A drone's battery slides into a bay and is held by a latch on each side, squeezed by finger and thumb to release it.

Datum: the battery's centre plane (x = 0), the joint between its end cap and case (y = 0, positive into the bay), the latch's mid-height (z = 0).

- Cap window: y = -7.6 to 0, z = ±12.1 mm. The walls of cap and case are 1.2 mm thick, with their inner side at x = 22.2. The drone's outer skin is at x = 26 mm and must leave the latch within reach.
- Catch: a rib in the bay with its inner side at x = 23.7 and its holding face at y = 3.5. Beyond it the bay is 24.7 mm wide from the centre.
- The case has a slot through which the latch reaches the catch: y = 3.3 to 7.4, z = ±5.3.
- A spring, 3.1 mm inside, stands on a rib at x = 15 and pushes out with 4.5 N.
- Guides in the cap and case leave a gap from y = -7.6 to 0.3 at z = ±8. Inward travel is 1.3 mm.
- Steady pull 5 N per latch; the latch must snap in by itself.
- 60,000 a year.

The latch slides on plastic thousands of times and stays under load, which suits acetal: low friction, springy and easy to mould.

The push face stands at x = 28.6 mm, so it is still 1.3 mm proud of the skin when pressed. Thirteen small ribs give grip. A flange 1.6 mm longer than the face at each end keeps the latch from falling out of its window.

The hook reaches x = 24.5 mm, 0.8 mm behind the catch. Pressing it 1.3 mm brings it to 23.2 mm, clear by 0.5 mm. Its slanted nose pushes the latch in as the battery slides home. At 5 N the hook's 10 x 1.2 mm arm bends with about 6 MPa.

Two legs, 1.4 mm thick, run in the guides with about 0.1 mm of play on each side, so an off-centre thumb doesn't jam the latch. The body is cored out behind the face to even walls, and a 3 mm peg inside centres the spring.

CAD program (CadQuery, mm):

```python
"""Latch."""

import math
import cadquery as cq

DRAFT = 0.6  # walls and bosses
BAY_HALF = 23.7
LATCH_H = 24
CATCH_Y = 25.5
CAP_END = 22
PACK_HALF = 23.4
PACK_WALL = 1.2
LATCH_Y0 = 14.5
LATCH_X = 28.6
HOOK_END = 29
LATCH_Y, LATCH_FLANGE_X = (LATCH_Y0 + CAP_END - 0.6) / 2, PACK_HALF - PACK_WALL - 0.25
LATCH_LEG_X, LATCH_LEG_Z, LATCH_LEG_T, LATCH_PLAY = 15.5, 8, 1.4, 0.1  # two legs run between the cap's ribs and the case's cross walls


def prism(width, height, r, at, length):
    """A rounded oblong centred at a point, drawn out along x and narrowing by the draft."""
    profile = cq.Sketch().rect(width, height).vertices().fillet(r)
    return cq.Workplane("YZ", origin=at).placeSketch(profile).extrude(length, taper=DRAFT)


def make_latch():
    """The right latch, in the brief's x and z; its y is CAP_END more than the brief's. Turned by 180 degrees about the y axis it is the left one."""
    flange, half_h, y1 = LATCH_FLANGE_X, LATCH_H / 2 - 0.2, CAP_END - 0.6
    leg0, leg1 = LATCH_LEG_Z - LATCH_LEG_T / 2, LATCH_LEG_Z + LATCH_LEG_T / 2
    back = flange - 1.2

    latch = prism(y1 - LATCH_Y0, 2 * half_h, 0.8, (flange, LATCH_Y, 0), LATCH_X - flange)
    latch = latch.union(
        cq.Workplane("YZ", origin=(back, LATCH_Y, 0))
        .rect(y1 - LATCH_Y0, 2 * (half_h + 1.6))
        .extrude(flange - back)
    )

    hook = (
        cq.Workplane("XY")
        .polyline([
            (back, y1),
            (back, HOOK_END),
            (flange + 0.6, HOOK_END),
            (BAY_HALF + 0.8, CATCH_Y + 0.8),
            (BAY_HALF + 0.8, CATCH_Y + 0.1),
            (flange, CATCH_Y + 0.1),
            (flange, y1),
        ])
        .close()
        .extrude(5, both=True)
    )
    latch = latch.union(hook)

    leg_end = CAP_END + 0.25 - LATCH_PLAY
    leg_w, leg_y = leg_end - LATCH_Y0, (leg_end + LATCH_Y0) / 2
    inset = (back - LATCH_LEG_X) * math.tan(math.radians(0.5))
    for z in (LATCH_LEG_Z, -LATCH_LEG_Z):
        root = cq.Workplane("YZ", origin=(back, leg_y, z))
        leg = (
            root.rect(leg_w, LATCH_LEG_T)
            .workplane(offset=LATCH_LEG_X - back)
            .rect(leg_w - 2 * inset, LATCH_LEG_T - 2 * inset)
            .loft(ruled=True)
        )
        foot = (
            cq.Workplane("YZ", origin=(back, leg_y, z))
            .rect(leg_w, LATCH_LEG_T)
            .extrude(flange - back)
        )
        latch = latch.union(leg).union(foot)

    for z0, z1 in ((1.2 - half_h, -leg1), (-leg0, leg0), (leg1, half_h - 1.2)):
        latch = latch.cut(
            prism(y1 - LATCH_Y0 - 2.2, z1 - z0, 0.5, (back, LATCH_Y, (z0 + z1) / 2), LATCH_X - PACK_WALL - back)
        )

    peg = cq.Solid.makeCone(
        1.5,
        1.5 - 2.5 * math.tan(math.radians(3)),
        2.5,
        cq.Vector(LATCH_X - PACK_WALL, LATCH_Y, 0),
        cq.Vector(-1, 0, 0),
    )
    latch = latch.union(cq.Workplane(obj=peg))

    rib = (
        cq.Workplane("XZ", origin=(0, y1 - 1, 0))
        .polyline([
            (LATCH_X - 0.1, -0.65),
            (LATCH_X + 0.5, -0.15),
            (LATCH_X + 0.5, 0.15),
            (LATCH_X - 0.1, 0.65),
        ])
        .close()
        .extrude(y1 - LATCH_Y0 - 2)
    )
    for k in range(-6, 7):
        latch = latch.union(rib.translate((0, 0, 1.6 * k)))
    return latch


result = make_latch()
```
